- Holds a tiny camera upright on a module board, looking forward, and turns the board's upward LED light forward as well.
- Datum: the card slot's top face (z), its front edge (y, forward) and its middle (x, to the left when looking forward). The slot is 14.7 mm wide and 15 mm long, and is the only free surface to stand on.
- Camera: 8.2 mm square, 2.2 mm thick behind its round lens ring. Its ribbon leaves downward and puts the lens at z = 10.3, the camera's back at y = 1.5.
- Ribbon connector: x = ±8.1, y = 6 to 11, up to z = 0.8. Its latch must stay free.
- LED: 3 mm square, at x = 11.7, y = 13, its top 0.8 mm below the datum.
- Header pins: a row of eight on each side, at x = ±11.4, y = -12.9 to 4.9. Their tips stand 0.1 mm above the datum.
- Only the holder's own weight and light knocks; indoors, up to 35 °C. The board below gives off up to 1.5 W.
- 2,000 a year.

One ABS print, upright on its foot, does both jobs. PLA prints more easily, but is too soft for this place. The board is 27 x 40.5 mm, and 1.5 W off its two faces, at about 12 W/m²K, warms it by 57 K, to 92 °C in a room at 35 °C. Even if the header pins lead a third of that away, 73 °C is left, and PLA softens near 60 °C. ABS softens near 100 °C, 8 K above the hotter of the two. It shrinks and warps more than PLA, so it is printed on a hot bed in a closed printer. The board's heat on it is still to be tested.

The foot is 11.6 mm wide and nearly 16 mm long, and stands on the card slot with 0.3 mm foam tape. At its front rises a channel, 8.6 mm wide inside, which leaves the camera 0.2 mm a side.  The same tape, between the channel's rear wall and the 0.15 mm ribbon on the camera's back, keeps the camera from falling out forward. A lip closes the top 0.1 mm above the camera. The channel is open at the front and below for lens and ribbon, and ends 2 mm behind the connector.

An arm 2.8 mm wide and 3 mm high passes beside the connector, 0.2 mm above the header pins, and carries a hood over the LED. The hood is open below and in front, and its ceiling slopes at 45 degrees. With reflecting film on it, light from below leaves forward. The same 45 degrees lets the ceiling print without support. The hood's opening is 3.8 mm wide and 4.2 mm high, between 0.9 mm walls.

The part in CadQuery (millimetres):

```python
"""Camera holder, printed in ABS for the board's heat. A channel for the camera on a foot, with an arm that carries the lamp hood. Its underside lies on z = 0, 0.3 above the card slot's top.
Forward is -y here, and the slot's front edge lies at y = -4; x is the brief's."""

from math import radians, tan
import cadquery as cq

HULL_TOP = 17.4
SPACER_H = 4.8
BOARD_T = 1.6
BOARD_Z = HULL_TOP + SPACER_H
BOARD_TOP = BOARD_Z + BOARD_T
SOCKET_H = 8.5
HEADER_H = 2.5
PAD_T = 0.3
CAM_T = 1.4
CAM_Z = BOARD_TOP + SOCKET_H + HEADER_H
CAM_TOP = CAM_Z + CAM_T
CARD_SIZE = (14.7, 15, 1.6)
CAMERA_BACK = -5.5
RIBBON_T = 0.15
HOLDER_Z = CAM_TOP + CARD_SIZE[2] + PAD_T
HOLDER_W, HOLDER_TOP, HOLDER_CHEEK, HOLDER_LIP, HOLDER_FRONT, HOLDER_R = 11.6, 52.9, 1.5, 0.6, -8, 0.7
HOLDER_FACE = CAMERA_BACK + RIBBON_T + PAD_T
HOLDER_BACK_T, FOOT_REAR, ARM_W = 1.6, 10.8, 2.8
ARM_H = 3
HOOD_X, HOOD_W, HOOD_H, HOOD_WALL, HOOD_FRONT = 12.1, 5.6, 5, 0.9, -19.4
HOOD_BROW, HOOD_SLOPE = 0.8, 45

height, back, half = HOLDER_TOP - HOLDER_Z, HOLDER_FACE + HOLDER_BACK_T, HOLDER_W / 2
left = HOOD_X - HOOD_W / 2
mouth_h = HOOD_H - HOOD_BROW
depth = mouth_h / tan(radians(HOOD_SLOPE))
hood_rear = HOOD_FRONT + depth + 1.6

inner = half - HOLDER_CHEEK
channel = (
    cq.Workplane("XY")
    .polyline([(-half, HOLDER_FRONT), (-inner, HOLDER_FRONT), (-inner, HOLDER_FACE), (inner, HOLDER_FACE),
               (inner, HOLDER_FRONT), (half, HOLDER_FRONT), (half, back), (-half, back)])
    .close()
    .extrude(height)
    .edges("|Z")
    .filter(lambda e: abs(e.Center().y - HOLDER_FACE) > 0.01)
    .fillet(HOLDER_R)
)

# rounds the top corners
face = (
    cq.Workplane("XY")
    .box(HOLDER_W, -2 * HOLDER_FRONT, height, centered=(True, True, False))
    .edges("|Y and >Z")
    .fillet(HOLDER_R + 0.1)
)

lip = (
    cq.Workplane("XY", origin=(0, HOLDER_FRONT + 1, height - HOLDER_LIP))
    .box(2 * (half - 1), HOLDER_FACE - HOLDER_FRONT - 1, HOLDER_LIP, centered=(True, False, False))
)

# foot and arm
foot = (
    cq.Workplane("XY")
    .polyline([(-half, HOLDER_FACE), (left, HOLDER_FACE), (left, hood_rear), (left + ARM_W, hood_rear), (left + ARM_W, HOLDER_FACE + ARM_W),
               (half, HOLDER_FACE + ARM_W), (half, FOOT_REAR), (-half, FOOT_REAR)])
    .close()
    .extrude(ARM_H)
)

hood = (
    cq.Workplane("YZ")
    .workplane(offset=left)
    .polyline([(HOOD_FRONT, 0), (hood_rear, 0), (hood_rear, ARM_H), (hood_rear - HOOD_H + ARM_H, HOOD_H), (HOOD_FRONT, HOOD_H)])
    .close()
    .extrude(HOOD_W)
)
mouth = (
    cq.Workplane("YZ")
    .workplane(offset=left + HOOD_WALL)
    .polyline([(HOOD_FRONT, 0), (HOOD_FRONT + depth, 0), (HOOD_FRONT, mouth_h)])
    .close()
    .extrude(HOOD_W - 2 * HOOD_WALL)
)

result = channel.intersect(face).union(lip).union(foot).union(hood).cut(mouth)
```
